- Needed: 20,000 a year, one per clamp.
- Function: swings on a pin in one fork, drops into the open fork opposite, and draws the two together under a hand-turned nut.
- Datum: the pin's centre. The pin is 5.0 mm in diameter; both forks have slots 6.6 mm wide. The first slot's floor is 5.5 mm from the pin.
- Nut: M6 × 1, thread 9.5 mm long. Its seat lies 36.25 mm from the pin when the clamp first catches and 22.75 mm when tight, or down to 20 mm on thin flanges. About 8 mm of thread must be engaged at first catch.
- The nut's wings rise 24 mm above its seat; the bolt should not stand out past them at 22.75 mm.
- Tension 1,800 N. The bolt must not turn with the nut.
- Room air, up to 150 °C, no rust.

Length comes first: 36.25 mm plus 8 mm of thread needs at least 44.25 mm, and the wings' tops stand at 46.75 mm when tight. I choose 45 mm. The thread runs over the last 37 mm, so the nut never reaches its end.

Turned from 12 mm bar, about three quarters of the steel would become chips. Instead the bolt is headed from 304 wire. A ball is upset between two flats, the M6 thread is rolled on a 5.35 mm blank, and only the eye's rim and hole are cut.

The eye is a disc 10 mm across and 6 mm thick. It clears the slot's floor by 0.5 mm and each wall by 0.3 mm, and its flats and pin keep the bolt from turning. The hole is 5.2 mm, which leaves about 28 mm² beside the pin, or 64 MPa. The thread root is the weakest section, at 1,800 / 17.9 = 101 MPa. A chamfered tip helps the nut to start.

The part in CadQuery (millimetres):

```python
"""Eye bolt. A disc eye at the origin, its hole along y, the shank along +z."""

import math

import cadquery as cq

PIVOT_HOLE = 5.2  # the eye turns on the 5 mm pin
THREAD_D = 6
PITCH = 1
BOLT_L = 45  # from the eye's centre
THREAD_L = 37
BLANK_D = THREAD_D - 0.65 * PITCH
TIP_CHAMFER = 0.6
EYE_D = 10
EYE_T = 6
BALL_D = 11.2  # the eye is cut from a flattened ball, which breaks its edges
EYE_NECK_R = 1
EYE_NECK_W = 6.5
EYE_BLEND_R = 3

blank = cq.Workplane("XY").circle(BLANK_D / 2).extrude(BOLT_L - THREAD_L)
eye = (
    cq.Workplane("XY")
    .sphere(BALL_D / 2)
    .union(blank)
    .edges(cq.selectors.NearestToPointSelector((0, 0, BALL_D / 2)))
    .fillet(EYE_NECK_R)
)

# centre of the blend between neck and disc, and where it touches the disc
blend_x = EYE_NECK_W / 2 + EYE_BLEND_R
blend_z = math.sqrt((EYE_D / 2 + EYE_BLEND_R) ** 2 - blend_x**2)
touch = EYE_D / 2 / (EYE_D / 2 + EYE_BLEND_R)
touch_x, touch_z = blend_x * touch, blend_z * touch

rim = (
    cq.Workplane("XZ")
    .moveTo(EYE_NECK_W / 2, EYE_D)
    .lineTo(EYE_NECK_W / 2, blend_z)
    .tangentArcPoint((touch_x, touch_z), relative=False)
    .threePointArc((0, -EYE_D / 2), (-touch_x, touch_z))
    .tangentArcPoint((-EYE_NECK_W / 2, blend_z), relative=False)
    .lineTo(-EYE_NECK_W / 2, EYE_D)
    .close()
    .extrude(EYE_T / 2, both=True)
)

pivot_hole = cq.Workplane("XZ").circle(PIVOT_HOLE / 2).extrude(EYE_T, both=True)

thread = (
    cq.Workplane("XY", origin=(0, 0, BOLT_L - THREAD_L))
    .circle(THREAD_D / 2)
    .extrude(THREAD_L)
    .faces(">Z")
    .edges()
    .chamfer(TIP_CHAMFER)
)

result = eye.intersect(rim).cut(pivot_hole).union(thread)
```
